- Lid of a tracked robot's hull, and the face on which integrators mount equipment.
- Datum: centre of the underside, x forward.
- Hull outside: 800 × 392.
- M6 threads in the welded rails below: a rectangle of 780 × 370, at 97.5 pitch along the sides and 92.5 across the ends, with none in the middle of the front; four more at (±360, ±155).
- Also below: cross members 44 wide at x -57 and 186.
- Harness plugs up to 100 mm across, and a hand, go through at (300, 0). The front rail is cut back there to a 178 mm circle.
- A round connector with a 16 mm thread sits at (-365, 122).
- Load: 1,470 N from a frame that stands on the rails or cross members.
- Outdoors; 50 a year.

The payload's frame stands over rails or cross members, so the deck mostly passes load straight down. A flat 3 mm sheet of S235 is enough. It is laser cut and powder coated. With no folds or raised edges, a frame has only the screw heads and the connector to clear.

The sheet covers the full 800 × 392 of the hull. The 27 screw holes are 7 mm for M6, half a millimetre of play each way, because the threads are in a welded hull and won't sit exactly on their drawing positions.

The opening is 176 mm across. That passes the plugs with a hand beside them, and its edge stands 1 mm inside the rail's cut-out, so the rail does not show or catch cables. The connector hole is 16.3 mm.

The part in CadQuery (millimetres):

```python
"""Deck."""

import cadquery as cq

HULL_L = 800
HULL_W = 392
SHEET = 3
OPENING_D, OPENING_X = 176, 300
SCREW_X, SCREW_Y, SCREWS_ALONG, CORNER_SCREW_IN = 390, 185, 9, 30
DECK_SOCKET, SOCKET_D = (-365, 122), 16  # GX16 circular connector
WIDE_CLEAR = {6: 7, 10: 12}  # ISO 273 coarse, where a hole must meet the welded hull
CUT_PLAY = 0.3  # on the diameter of a laser-cut pilot hole
EDGE_SCREWS = [(SCREW_X * (2 * k / (SCREWS_ALONG - 1) - 1), y) for y in (-SCREW_Y, SCREW_Y) for k in range(1, SCREWS_ALONG - 1)]
END_SCREWS = [(x, s * y) for s in (-1, 1) for x, y in ((SCREW_X, SCREW_Y), (SCREW_X, SCREW_Y / 2), (SCREW_X - CORNER_SCREW_IN, SCREW_Y - CORNER_SCREW_IN))]
REAR_SCREWS = [(-x, y) for x, y in END_SCREWS] + [(-SCREW_X, 0)]
DECK_SCREWS = EDGE_SCREWS + END_SCREWS + REAR_SCREWS

deck = (
    cq.Workplane("XY")
    .box(HULL_L, HULL_W, SHEET, centered=(True, True, False))
    .edges("|Z")
    .fillet(1)
    .faces(">Z")
    .workplane(origin=(0, 0, 0))
    .pushPoints([(OPENING_X, 0)])
    .hole(OPENING_D)
    .pushPoints(DECK_SCREWS)
    .hole(WIDE_CLEAR[6])
    .pushPoints([DECK_SOCKET])
    .hole(SOCKET_D + CUT_PLAY)
)

result = deck
```
